A solder wire feeder has two driven wheels in a frame that is open at its front and left. Design its cover, which keeps sleeves and stray wire out while the operator watches the wire. Datum: the point where the wire passes between the wheels, on the mounting plate's front face; x right, y forward, z up.

- The frame is 54 mm wide, x = ±27, from z = −27 to 50. Its front face is at y = 30, with one M3 thread at (−4, 46). The left opening runs from z = −19.5 to 30.
- The wheels are 14 mm across, centred at x = ±7. Nothing inside reaches past y = 23, and nothing that turns reaches past y = 19.
- A sensor sits above the frame from z = 53. On the left, a moving slide passes at x = −39.
- It comes off for each wire change, with one hex key.
- It carries no load beyond a hand's push, in flux fume.
- Make 600 a year.

Two open sides that meet at a corner suggest one sheet with one bend. I cut it by laser from 1.5 mm 5052, which folds without cracking at an inner radius equal to its thickness.

The front covers x = −27 to 27 and z = −23 to 50, level with the frame's top. The side leg reaches back to the mounting plate and closes the left opening. Its outer face is at x = −30, 9 mm from the moving slide.

One M3 screw holds the cover, so a wire change needs one key. The leg stands 1.5 mm off the frame's side and stops the cover's lower end from swinging far to the right about that screw. Alone it does not stop a swing to the left: a push that turns the cover by 8° would put the leg into the moving slide. So a second, short bend gives the front's right edge a tab from z = −23 to −10, which runs back 10 mm along the frame with its inner face at x = 28.5. It stops that swing after 1.5 mm too, with the leg still 7.5 mm from the slide.

A slot of 30 × 6 mm in front of the wheels shows the wire and both rims. It has no pane to cloud with flux, so its height alone must keep fingers off the wheels, which turn 11 mm behind the sheet. ISO 13857 asks for 120 mm behind a slot 13 mm high, but for only 10 mm behind one of 6 mm. With the cover off, nothing guards the wheels, so the feed must be stopped before the screw is undone.

The part in FreeCAD (millimetres):

```python
"""Feeder cover. Here y points backward, so the frame's front face is at y = -30."""

import math

import FreeCAD as App
import Part
from FreeCAD import Vector

CLEARANCE = {2: 2.4, 3: 3.4, 4: 4.5, 5: 5.5, 6: 6.6, 8: 9}
FEEDER_W = 54
FEEDER_BOTTOM = -27
FRAME_D = 30
FRAME_TOP = 50
LID_SHEET, LID_SCREW, WINDOW = 1.5, [(-4, 46)], (30, 6)  # a higher window would let fingers reach the wheels
TAB_TOP, TAB_L = -10, 10


def slot(length, width, y, depth):
    """A slot with round ends about the y axis, from y toward the front."""
    r = width / 2
    x = length / 2 - r
    wire = Part.Wire([
        Part.LineSegment(Vector(-x, y, -r), Vector(x, y, -r)).toShape(),
        Part.Arc(Vector(x, y, -r), Vector(x + r, y, 0), Vector(x, y, r)).toShape(),
        Part.LineSegment(Vector(x, y, r), Vector(-x, y, r)).toShape(),
        Part.Arc(Vector(-x, y, r), Vector(-x - r, y, 0), Vector(-x, y, -r)).toShape(),
    ])
    return Part.Face(wire).extrude(Vector(0, -depth, 0))


def flange(middle, out, up, length, height, t):
    """A bend of inner radius t and its leg. middle: on the sheet's outer face, where the bend begins; height: over that face."""
    out, up = Vector(*out), Vector(*up)
    along = out.cross(up)
    start = Vector(*middle) - along * (length / 2)

    def at(u, v):
        return start + out * u + up * v

    c = math.sqrt(0.5)
    section = Part.Wire([
        Part.Arc(at(0, 0), at(2 * t * c, 2 * t * (1 - c)), at(2 * t, 2 * t)).toShape(),
        Part.LineSegment(at(2 * t, 2 * t), at(2 * t, height)).toShape(),
        Part.LineSegment(at(2 * t, height), at(t, height)).toShape(),
        Part.LineSegment(at(t, height), at(t, 2 * t)).toShape(),
        Part.Arc(at(t, 2 * t), at(t * c, t * (2 - c)), at(0, t)).toShape(),
        Part.LineSegment(at(0, t), at(0, 0)).toShape(),
    ])
    return Part.Face(section).extrude(along * length)


t, edge, zs = LID_SHEET, LID_SHEET - FEEDER_W / 2 - 1.5, (FEEDER_BOTTOM + 4, FRAME_TOP)
cover = Part.makeBox(FEEDER_W / 2 - edge, t, zs[1] - zs[0], Vector(edge, -FRAME_D - t, zs[0]))
cover = cover.cut(slot(*WINDOW, -FRAME_D, t))
for x, z in LID_SCREW:
    cover = cover.cut(Part.makeCylinder(CLEARANCE[3] / 2, t, Vector(x, -FRAME_D, z), Vector(0, -1, 0)))
side = flange((edge, -FRAME_D - t, sum(zs) / 2), (-1, 0, 0), (0, 1, 0), zs[1] - zs[0], FRAME_D + t, t)
# the tab keeps the cover from swinging left about its screw
tab = flange((FEEDER_W / 2, -FRAME_D - t, (zs[0] + TAB_TOP) / 2), (1, 0, 0), (0, 1, 0), TAB_TOP - zs[0], TAB_L + t, t)

result = cover.multiFuse([side, tab]).removeSplitter()
Part.show(result)
```
